Please design the top shell of a palm-sized toy spaceship, metallic blue, 50,000 a year. It gets dropped. Datum: centre line, tail, belly; y aft, z up, in mm.

- Lower shell: meets you at z 9.5. Its rebate starts 0.95 inside the outer face, 1.15 deep, and is missing from y −47.3 to −33.7. Three 2 × 8 screws rise from z 7.1 at (0, −86.5) and (±20.7, −16.8). The flanks between the wings stand at x ±18.2.
- Cockpit tub: pulled up against z 21.3 by 2 × 6 screws at (±10.4, −27.1).
- Canopy: lies on a plane through y −32, z 23, rising 0.09 per mm aft, from y −82. Its 3 mm pins turn at y −20, z 27, pushed up from below, either side of a 4.3 wide arm. Forward of y −24.5 the arm is a 10 wide neck, which rounds your roof's front edge and stops on it at y −28.1 when the canopy is fully open. Its catch, 4.6 wide, hooks forward under an edge at y −77.6, z 9.2.
- Docking slot: top of tail, 3 wide for 11, then flaring to its open aft end, about 14 long in all.

The shell has to locate three neighbours and still leave the mould in one straight pull. Injection-moulded ABS does that and takes knocks. The metallic blue is pigment, because paint would build up in the pin seats.

The roof is 1.7 mm thick and the sides 1.8 mm. The steps between the lengthwise ribs on the rear roof cut into that: at the innermost one, at x ±5.5, only 0.9 mm is left, so look there first for cracks in the drop test. A lip 0.7 mm thick and 1 mm long drops into the lower shell's rebate and is broken where the rebate is missing. The rear screws lie outside the 18.2 mm flanks, so stepped side blocks widen the shell to 26.8 mm on each side and house their bosses. All bosses are 4 mm across at their ends, with pilots of about 1.6 mm for thread-forming screws.

Each canopy pin gets a fork 1.3 mm thick under the roof. It is open below, so the pin enters from there and no side core is needed. The forks start 2.35 mm from the centre line, which leaves 0.2 mm beside the arm. The catch's edge is the foot of a sloping wall behind the nose. The docking slot has its own floor and walls, so it doesn't open into the hull.

The model, in build123d:

```python
"""Upper hull."""

import functools
import math
from build123d import *

WALL = 1.7
SIDE = 1.8  # wall of the leaning sides, measured level
DRAFT = 1
SEAM = 9.5  # height of the hull's seam and of the wing plane
PLAY = 0.1  # small clearances and overcuts
SLIP = 0.15  # clearance of the canopy's pins in their seats, on the diameter
SILL_Y, SILL_Z, SILL_RISE = -32, 23, 0.09


def sill(y):
    """Height of the sloping sill on which the canopy lies."""
    return SILL_Z + SILL_RISE * (y - SILL_Y)


FLANK = 18.2  # half width of the hull between the wings
NOSE = [(-100, 4.9, 12.9, 6.9, 11.8, 7.4, 6.4, 1.2), (-95, 5.3, 15.5, 8.6, 14, 9.6, 4.9, 1.5),
        (-89, 5.5, 17.3, 10.3, 15.4, 11.8, 3.4, 1.5), (-82, 5.7, sill(-82), 12.2, 16.4, 14, 2.1, 1.2)]
SHOULDER = [NOSE[-1], (-71, 9.9, sill(-71), 15.3, 17.6, 17.1, 0.7, 1), (-59, 13.6, sill(-59), 18.1, 18.3, 19.5, 0, 0.6)]
CABIN = [(-52, 15.5, sill(-52), 16, 20.6, FLANK, 0, 0.3), (-43, 16.7, sill(-43), 17.1, 21.4, FLANK, 0, 0.3),
         (SILL_Y, 17.3, SILL_Z, 17.6, 22.4, FLANK, 0, 0.3)]
NOSE_Y, NOSE_CORNER = NOSE[0][0], 2.5
NAIL_W, NAIL_Y, NAIL_DEPTH = 7.6, -83.6, 0.6  # finger-nail notch ahead of the canopy
BADGE_Y, BADGE_Z, BADGE_TILT = -91.4, 16.7, 16
BADGE_W, BADGE_L, BADGE_TILE, BADGE_OVAL, BADGE_OVAL_Y = 5.6, 6.8, (1.7, 1.3), (4.4, 2.4), 1.1
BADGE_BARS, BADGE_BAR_PITCH = 3, 0.9
TOP, TOP_HALF, ARCH_MID = 30.3, 5.4, (12.4, 27.1)
ARCH_WALL = 2.1  # at the middle of the arch, before the ribs are cut into it
COLLAR_Y = -28  # the collar's front edge, at the top
TAIL = [(TOP_HALF, -1.2), (FLANK + 1, -5.3)]  # the rear face in plan
RIBS = [(5.5, 29.4), (9, 28.2), (11.6, 26.8), (13.8, 25.1), (15.7, 23.2)]  # inner edge and height of each tread
RIB_FRONT, RIB_L, RIB_SWEEP = -18.5, 14.6, 0.3
SLOT_W, SLOT_FRONT, SLOT_FLARE, SLOT_MOUTH, SLOT_FLOOR = 3, -15.5, -4.4, 3.6, 26.5
LUG_IN, LUG_OUT, LUG_Y, LUG_TOP = 10.4, 16.7, 0.6, 23  # the two docking lugs at the tail
BLOCK = [(-31, 26.4, 16.8), (-28.4, 26.4, 16.8), (-28.4, 26.8, 18.1), (-25.6, 26.8, 18.1), (-25.6, 26.3, 16.9),
         (-18.6, 25.8, 16.2), (-18.6, 26.3, 16.9), (-12.6, 25.8, 16.2), (-12.6, 26.3, 16.9), (-7.2, 25.8, 16.2),
         (-7.2, 26.8, 18), (-5, 26.8, 18)]
BLOCK_FRONT, BLOCK_REAR, BLOCK_SIDE, BLOCK_LOW, BLOCK_TOP = BLOCK[0][0], BLOCK[-1][0], BLOCK[5][1], BLOCK[5][2], BLOCK[2][2]
BLOCK_LEAN, BLOCK_STEP_X, BLOCK_RIDGE = 0.21, 21, BLOCK[3][0]
LIP_W, LIP_H = 0.7, 1
LIP_IN = SIDE - LIP_W
HULL_SCREWS = [(0, -86.5), (20.7, -16.8), (-20.7, -16.8)]
SCREW_L = 8
PILOT_D = 1.6
BOSS_D = 4
SCREW_SEAT, SCREW_SPARE = 7.1, 0.5
CANOPY = [(-82, 5.5, 4.2, 20), (-75, 8.3, 4.9, 22.5), (-65, 11.7, 5.2, 25.5), (-54, 14.9, 5.3, 28.2),
          (-43, 16.6, 5.4, 29.9), (-35, 17.1, 5.4, 30.4), (-27, 17.2, 5.4, 30.4)]
SILL_W = 2.8
HATCH_HALF, HATCH_Y = 3, -74.6  # the square opening for the catch
PIN_D = 3
PIN_HALF = 5.2
HINGE_Y, HINGE_Z = -20, TOP - WALL - PIN_D / 2 - PLAY
NECK_W = 10
BEARING_X, BEARING_HALF, BEARING_FOOT = (2.35, 3.65), 3.2, (26.6, 23.8)
STOP_Y = COLLAR_Y - PLAY  # the collar's lip, on which the neck stops
CATCH_Y = -77.5
CATCH_ROOT, KEEPER_Z, KEEPER_TOP_Y, KEEPER_T = sill(CANOPY[0][0]), 9.2, -80.7, 1.5
INSERT_SCREW_X, INSERT_SCREW_Y, EAR_Z, EAR_T = 10.4, -27.1, 19.7, 1.6  # two screws hold the cockpit tub in the upper hull
WING_Y = -45
PEG_Y = 4.5
PEG_W = 10
SOCKET_Y = WING_Y + PEG_Y
RIB_T = 1.1
BOARD_SCREW_L = 6


def both(half):
    """A whole outline from its +x half."""
    return [*half, *[(-x, y) for x, y in reversed(half)]]


def box(x0, x1, y0, y1):
    return [(x0, y0), (x1, y0), (x1, y1), (x0, y1)]


def across(y):
    """The plane across the craft at y, with x and z as its axes."""
    return Plane.XZ.offset(-y)


def sill_plane(up=0.0):
    return Plane((0, SILL_Y, SILL_Z + up), x_dir=(1, 0, 0), z_dir=(0, -SILL_RISE, 1))


def grown(points, by):
    """A polygon with every side moved out by the same amount."""
    turn = math.copysign(1, sum(a[0] * b[1] - b[0] * a[1] for a, b in zip(points, points[1:] + points[:1])))
    moved = []
    for before, at, after in zip(points[-1:] + points[:-1], points, points[1:] + points[:1]):
        n, m = (Vector(b[1] - a[1], a[0] - b[0]).normalized() * turn for a, b in ((before, at), (at, after)))
        shift = (n + m) * (by / (1 + n.dot(m)))
        moved.append((at[0] + shift.X, at[1] + shift.Y))
    return moved


def outline(points, radius=0.0):
    with BuildSketch() as sketch:
        with BuildLine():
            Polyline(*points, close=True)
        make_face()
        if radius:
            fillet(sketch.vertices(), radius)
    return sketch.sketch


def pad(points, z0, z1, draft=0.0, radius=0.0):
    """An outline drawn from z0 to z1, narrowing by the draft."""
    with BuildPart() as solid:
        if draft:
            lean = abs(z1 - z0) * math.tan(math.radians(draft))
            loft([Pos(Z=z0) * outline(points, radius), Pos(Z=z1) * outline(grown(points, -lean), radius)], ruled=True)
        else:
            extrude(Pos(Z=z0) * outline(points, radius), z1 - z0, dir=(0, 0, 1))
    return solid.part


def post(x, y, d, z0, z1, draft=DRAFT / 2):
    """A round boss or core pin, d across at z1 and wider toward z0."""
    wide = d + 2 * abs(z1 - z0) * math.tan(math.radians(draft))
    with BuildPart() as solid:
        with BuildSketch(Plane.XZ):
            add(outline([(0, z0), (wide / 2, z0), (d / 2, z1), (0, z1)]))
        revolve(axis=Axis.Z)
    return solid.part.moved(Pos(x, y))


def rib(points, tip, root):
    """A rib with that outline at its tip, drafted toward its root."""
    return pad(points, tip, root, -DRAFT * 0.6)


def bar(points, x0, x1):
    """A (y, z) profile drawn along x."""
    with BuildPart() as solid:
        extrude(Plane.YZ.offset(x0) * outline(points), x1 - x0, dir=(1, 0, 0))
    return solid.part


def beam(points, y0, y1):
    """An (x, z) profile drawn along y."""
    with BuildPart() as solid:
        extrude(across(y0) * outline(points), y1 - y0, dir=(0, 1, 0))
    return solid.part


def pair(solid):
    """A feature and its mirror image on the other side of the craft."""
    return [solid, solid.mirror(Plane.YZ)]


def upper_section(row, share):
    y, deck, deck_z, chine, chine_z, seam, _, radius = row
    side, roof = SIDE * share, WALL * share
    half = [(seam - side, SEAM), (chine - side, chine_z - roof * 0.8), (min(deck - side * 0.2, chine - side - 0.3), deck_z - roof)]
    if share:
        half[1] = (half[1][0], min(half[1][1], half[2][1] - 0.3))
    with BuildSketch() as sketch:
        add(outline(both(half)))
        if not share:
            fillet([v for v in sketch.vertices() if v.Y > SEAM + 0.5], radius)
    return across(y) * sketch.sketch


def fuselage(section, share):
    """Nose, shoulders and cabin. share: 0 is the outside, 1 the room inside the wall."""
    with BuildPart() as body:
        for rows in (NOSE, SHOULDER, [SHOULDER[-1], CABIN[0]], CABIN):
            loft([section(row, share) for row in rows])
    return body.part


def tail_plan(inset):
    return grown(both([(FLANK + 1, SILL_Y - 5), *reversed(TAIL)]), -inset)


def lug_plan(inset):
    return grown([(LUG_IN, -9), (FLANK - 0.3, -9), (LUG_OUT, LUG_Y), (LUG_IN + 0.3, LUG_Y)], -inset)


def nose_trim(inset, z):
    """What rounds the nose's corners and drafts its tip."""
    wedge = both([(NOSE[0][5] - 0.4, NOSE_Y + 0.02), (NOSE[0][5] + 22, NOSE_Y + 30), (NOSE[0][5] + 22, 5)])
    return pad(grown(wedge, -inset), SEAM, z, 3, NOSE_CORNER - inset)


def side_block(share, z):
    """The stepped block on the port side, from the seam up or down to z."""
    lean = BLOCK_LEAN * abs(z - SEAM)
    if share:
        edge = [(BLOCK_FRONT + SIDE * share, BLOCK_SIDE - SIDE * share), (BLOCK_REAR - SIDE * share, BLOCK_SIDE - SIDE * share)]
    else:
        edge = [row[:2] for row in BLOCK]
    # Every step face leans back from the seam, away from the side that it looks to.
    looks_aft = [k == len(edge) - 1 or any(y == other and x != wide and (x > wide) == (k < j) for j, (other, wide) in enumerate(edge)) for k, (y, x) in enumerate(edge)]
    ease = 0.03 * abs(z - SEAM)
    foot, head = [(x, y) for y, x in edge], [(x - lean, y - ease if aft else y + ease) for (y, x), aft in zip(edge, looks_aft)]
    with BuildPart() as block:
        loft([Pos(Z=level) * outline([(FLANK - 4, ring[0][1]), *ring, (FLANK - 4, ring[-1][1])]) for level, ring in ((SEAM, foot), (z, head))], ruled=True)
    return block.part


@functools.cache
def housing(share):
    """The arched rear housing with its slanted collar."""
    *_, chine, chine_z, seam, _, _ = CABIN[-1]
    side, roof, arch = SIDE * share, WALL * share, ARCH_WALL * share
    spring, crown = (chine - side, chine_z - roof * 1.2), (TOP_HALF - side * 0.2, TOP - roof)
    with BuildPart() as body:
        with BuildSketch(across(SILL_Y)):
            with BuildLine():
                Polyline((0, SEAM), (seam - side, SEAM), spring)
                ThreePointArc(spring, (ARCH_MID[0] - arch * 0.55, ARCH_MID[1] - arch * 0.85), crown)
                Polyline(crown, (0, crown[1]), (0, SEAM))
            make_face()
            mirror(about=Plane.YZ)
        extrude(amount=SILL_Y)
        add(pad(tail_plan(side), SEAM, TOP + 1, DRAFT), mode=Mode.INTERSECT)
        split(bisect_by=collar_plane(), keep=Keep.BOTTOM)
    return body.part


def collar_plane(gap=0.0):
    return Plane((0, SILL_Y - gap, SILL_Z), x_dir=(1, 0, 0), z_dir=(0, SILL_Z - TOP, COLLAR_Y - SILL_Y))


@functools.cache
def upper_form(share):
    with BuildPart() as form:
        add(fuselage(upper_section, share))
        add(nose_trim(SIDE * share, TOP), mode=Mode.INTERSECT)
        add(housing(share))
        add(pair(pad(lug_plan(SIDE * share), SEAM, LUG_TOP - WALL * share, DRAFT)))
        if share:
            add(pair(side_block(share, BLOCK_LOW - WALL * share)))
        else:
            with BuildPart(mode=Mode.PRIVATE) as block:
                add(side_block(0, BLOCK_TOP))
                steps = [(y - 0.3 if y == BLOCK_RIDGE else y + 0.3, z) for y, _, z in BLOCK[1:-1]]
                add(bar([(BLOCK_FRONT - 1, BLOCK[0][2]), *steps, (BLOCK_REAR + 1, BLOCK[-1][2]), (BLOCK_REAR + 1, TOP), (BLOCK_FRONT - 1, TOP)], 0, 30), mode=Mode.SUBTRACT)
                add(side_block(0, BLOCK_TOP) & pad(box(0, BLOCK_STEP_X, BLOCK_FRONT - 1, BLOCK_RIDGE - 1), SEAM, TOP))
            add(pair(block.part))
    return form.part


def seam_line(inset, gap=0.0):
    """The hull's outline at the seam, moved in; with a gap it is broken that far to each side of the wing plugs."""
    nose = [(row[5] - inset, row[0]) for row in NOSE + SHOULDER[1:]]
    nose[0] = (nose[0][0] - 0.1, NOSE_Y + inset + 0.1)
    lug = lug_plan(inset)
    tail = tail_plan(inset)[1:3]
    on_tail = lambda x: tail[1][1] + (x - tail[1][0]) * (tail[0][1] - tail[1][1]) / (tail[0][0] - tail[1][0])
    with BuildSketch() as sketch:
        with BuildLine():
            Line((0, nose[0][1]), nose[0])
            Spline(*nose)
            Polyline(nose[-1], (FLANK - inset, CABIN[0][0]), (FLANK - inset, BLOCK_FRONT + inset), (BLOCK_SIDE - inset, BLOCK_FRONT + inset),
                     (BLOCK_SIDE - inset, BLOCK_REAR - inset), (lug[2][0] + 0.7, BLOCK_REAR - inset), lug[2], lug[3],
                     (lug[3][0] - 0.1, on_tail(lug[3][0])), tail[1], (0, tail[1][1]), (0, nose[0][1]))
        make_face()
        mirror(about=Plane.YZ)
        if gap:
            add(outline(box(-2 * FLANK, 2 * FLANK, SOCKET_Y - PEG_W / 2 - gap, SOCKET_Y + PEG_W / 2 + gap)), mode=Mode.SUBTRACT)
    return Pos(Z=SEAM) * sketch.sketch


def rim_plan(inset, front, rear):
    """The canopy's outline in plan, moved in, between two stations."""
    with BuildSketch() as sketch:
        with BuildLine():
            rim = Spline(*[(half - inset, y) for y, half, *_ in CANOPY])
            Polyline(rim @ 1, (0, CANOPY[-1][0]), (0, CANOPY[0][0]), rim @ 0)
        make_face()
        mirror(about=Plane.YZ)
        add(outline(box(-30, 30, front, rear)), mode=Mode.INTERSECT)
    return sketch.sketch


@functools.cache
def upper_openings():
    """The cockpit, the hatch for the catch and the docking slot."""
    with BuildPart() as cuts:
        extrude(Pos(Z=TOP) * rim_plan(SILL_W, HATCH_Y, SILL_Y), TOP, dir=(0, 0, -1))
        split(bisect_by=sill_plane(-WALL - 0.3), keep=Keep.TOP)
        hatch = [(CATCH_Y - PLAY, KEEPER_Z), (HATCH_Y - 1.5, KEEPER_Z), (HATCH_Y + 0.5, sill(HATCH_Y) - WALL - 0.3), (HATCH_Y + 0.5, TOP),
                 (CANOPY[0][0], TOP), (CANOPY[0][0], CATCH_ROOT - PLAY), (KEEPER_TOP_Y + 0.07, CATCH_ROOT - PLAY)]
        add(bar(hatch, -HATCH_HALF, HATCH_HALF))
        add(rib(box(-NECK_W / 2 - 0.3, NECK_W / 2 + 0.3, SILL_Y, STOP_Y), TOP - WALL - 0.3, TOP + 1))  # the lip is square where the neck passes it
        slot = both([(SLOT_W / 2, SLOT_FRONT), (SLOT_W / 2, SLOT_FLARE), (SLOT_MOUTH, TAIL[0][1] + 0.5)])
        add(pad(grown(slot, 0.03), TOP + 1, SLOT_FLOOR, 2))
    return cuts.part


def badge():
    """Raised grid with an oval on the nose deck."""
    deck = Plane(Location((0, BADGE_Y, BADGE_Z - 0.7), (BADGE_TILT, 0, 0)))
    with BuildPart() as relief:
        with BuildSketch(deck):
            Rectangle(BADGE_W - 0.4, BADGE_L - 0.4)
        extrude(amount=1, dir=(0, 0, 1))
        with BuildSketch(deck):
            with GridLocations(BADGE_W - BADGE_TILE[0], (BADGE_L - BADGE_TILE[1]) / 3, 2, 4):
                Rectangle(*BADGE_TILE)
        extrude(amount=1.5, dir=(0, 0, 1))
        with BuildSketch(deck):
            with Locations((0, BADGE_OVAL_Y)):
                SlotOverall(*BADGE_OVAL, rotation=90)
                SlotOverall(BADGE_OVAL[0] - 1.1, BADGE_OVAL[1] - 1.1, rotation=90, mode=Mode.SUBTRACT)
        extrude(amount=1.9, dir=(0, 0, 1))
        with BuildSketch(deck):
            with Locations((0, BADGE_OVAL_Y)):
                SlotOverall(BADGE_OVAL[0] - 0.5, BADGE_OVAL[1] - 0.5, rotation=90)
        extrude(amount=1.6, dir=(0, 0, 1))
        with BuildSketch(deck):
            with Locations((0, BADGE_OVAL_Y)), GridLocations(0, BADGE_BAR_PITCH, 1, BADGE_BARS):
                Rectangle(BADGE_OVAL[1] - 0.8, BADGE_BAR_PITCH / 2)
        extrude(amount=1.8, dir=(0, 0, 1))
        with BuildSketch(deck):
            with Locations((0, 0.2 - BADGE_L / 2)):
                Rectangle(BADGE_W - 2 * BADGE_TILE[0] + 0.2, BADGE_TILE[1] + 0.4, align=(Align.CENTER, Align.MIN))
        extrude(amount=1.3, dir=(0, 0, 1))
    return relief.part


def hull_pilots():
    return [*[post(x, y, PILOT_D - 0.05, SEAM - 1, SCREW_SEAT + SCREW_L + SCREW_SPARE) for x, y in HULL_SCREWS],
            *pair(post(INSERT_SCREW_X, INSERT_SCREW_Y, PILOT_D - 0.05, EAR_Z, EAR_Z + BOARD_SCREW_L + SCREW_SPARE))]


def pin_seat():
    """A fork under the collar's roof for the canopy's port pin. The pin passes under its short front prong, and the long one guides it."""
    r, foot, short = (PIN_D + SLIP) / 2, BEARING_FOOT[1] - HINGE_Z, BEARING_FOOT[0] - HINGE_Z
    with BuildPart() as fork:
        add(rib(box(*BEARING_X, HINGE_Y - BEARING_HALF, SLOT_FRONT - RIB_T + 0.3), BEARING_FOOT[1], TOP - 1))
        with BuildSketch(Plane.YZ.shift_origin((0, HINGE_Y, HINGE_Z))):
            with Locations((0, -SLIP / 2)):
                Circle(r)
            add(outline([(r + 0.8, foot), (r + 0.03, foot + 1), (r, -SLIP / 2), (-r, -SLIP / 2), (-r - 0.01, short + 0.2), (-r - 0.3, short),
                         (-r - 0.7, short), (-BEARING_HALF - 0.2, short + 0.6), (-BEARING_HALF - 0.2, foot)]))
        extrude(amount=PIN_HALF, mode=Mode.SUBTRACT)
    return fork.part


@functools.cache
def make_upper_hull():
    with BuildPart() as hull:
        add(upper_form(0))
        add(upper_form(1), mode=Mode.SUBTRACT)
        rim = [face for face in hull.faces() if face.bounding_box().max.Z < SEAM + 0.01]
        extrude(seam_line(LIP_IN, 2) & Sketch(rim), LIP_H, dir=(0, 0, -1))  # locating lip
        for x, z in RIBS:  # lengthwise ribs
            front = RIB_FRONT - RIB_SWEEP * (x - RIBS[0][0])
            lean = 1.2 if x > RIBS[0][0] else 0.2
            add(pair(beam([(x, z), (x + 4, z), (x + 4, z + 2.4), (x - lean, z + 2.4)], front, front + RIB_L)), mode=Mode.SUBTRACT)
        add(badge())
        canopy_front = CANOPY[0][0]
        add(bar([(NAIL_Y - 0.5, sill(NAIL_Y)), (canopy_front, sill(canopy_front) - NAIL_DEPTH), (canopy_front + 0.8, sill(canopy_front) - NAIL_DEPTH),
                 (canopy_front + 0.8, TOP), (NAIL_Y - 0.5, TOP)], -NAIL_W / 2, NAIL_W / 2), mode=Mode.SUBTRACT)
        keeper = [(CATCH_Y - PLAY, KEEPER_Z), (KEEPER_TOP_Y, sill(KEEPER_TOP_Y)), (KEEPER_TOP_Y - KEEPER_T + 0.3, sill(KEEPER_TOP_Y) - 1), (CATCH_Y - PLAY - KEEPER_T, KEEPER_Z)]
        add(bar(keeper, -NECK_W, NECK_W) & rib(box(-HATCH_HALF + 0.2, HATCH_HALF - 0.2, NAIL_Y, HATCH_Y), KEEPER_Z, sill(KEEPER_TOP_Y) - 0.8))
        liner = both([(SLOT_W / 2 + RIB_T, SLOT_FRONT - RIB_T), (SLOT_W / 2 + RIB_T, SLOT_FLARE - 0.5), (SLOT_MOUTH + 0.4, TAIL[0][1] - 1.2)])
        add(pad(liner, TOP - 1, SLOT_FLOOR - RIB_T, DRAFT))  # walls and floor of the docking slot
        add(upper_openings(), mode=Mode.SUBTRACT)
        for (x, y), roof in zip(HULL_SCREWS, (NOSE[2][2], BLOCK_LOW, BLOCK_LOW)):  # screw bosses
            add(post(x, y, BOSS_D, roof - 0.6, SEAM))
            add(post(x, y, PILOT_D - 0.2, SEAM, SEAM + 0.4, 45), mode=Mode.SUBTRACT)  # lead-in
        add(pair(post(INSERT_SCREW_X, INSERT_SCREW_Y, BOSS_D, TOP, EAR_Z + EAR_T) & housing(0.5)))
        add(pair(post(INSERT_SCREW_X, INSERT_SCREW_Y, PILOT_D - 0.2, EAR_Z + EAR_T, EAR_Z + EAR_T + 0.4, 45)), mode=Mode.SUBTRACT)  # lead-in
        add(hull_pilots(), mode=Mode.SUBTRACT)
        add(pair(pin_seat()))
    return hull.part


result = make_upper_hull()
```
